A gearhead with a 104 mm square flange must sit square on a welded 10 mm plate, but only a round seat, 99 mm across and 1.5 mm deep, can be machined in that plate, and this part bridges the difference. All features share the gearhead's axis: its pilot, 60 mm across and 8 mm long, has to reach the plate's own 60 mm bore, and four M8 screws on a 100 mm circle pull the flange toward the plate. The joint takes 275 N·m at peak; two are fitted to each machine, 800 a year.

The flange's corners reach past the machined seat, so something has to lift them off the raw plate. A flat ring 3 mm thick in a 1.5 mm seat does it, with 1.5 mm to spare. The pilot still enters the plate's bore by 5 mm and does the centring.

Only parallel faces matter. Cold-rolled DC01 has them as rolled, so the ring is laser-cut and needs no machining. Zinc protects it.

It is 98 mm outside and 60.4 mm inside, loose in the seat and on the pilot. The screws' circle is larger than the ring, so the 9 mm holes break through its edge and become four open notches. That does no harm. At about 15 kN a screw, 60 kN presses on some 4,600 mm², or 13 MPa on average. The notches also keep the ring from turning.

The part in CadQuery (millimetres):

```python
"""Flange ring. Lies in the motor plate's faced seat, and holds the gearhead's square flange clear of the unmachined plate."""

import math
import cadquery as cq

FLANGE_CIRCLE = 100
PILOT_D = 60
FACING_D = 99
RING_T = 3
FLANGE_PITCH = FLANGE_CIRCLE * math.cos(math.radians(45))
CLEAR = {4: 4.5, 5: 5.5, 6: 6.6, 8: 9, 12: 13.5}

result = (
    cq.Workplane("XY")
    .circle((FACING_D - 1) / 2)
    .circle((PILOT_D + 0.4) / 2)
    .extrude(RING_T)
    .faces(">Z")
    .workplane()
    .rarray(FLANGE_PITCH, FLANGE_PITCH, 2, 2)
    .hole(CLEAR[8])
)
```
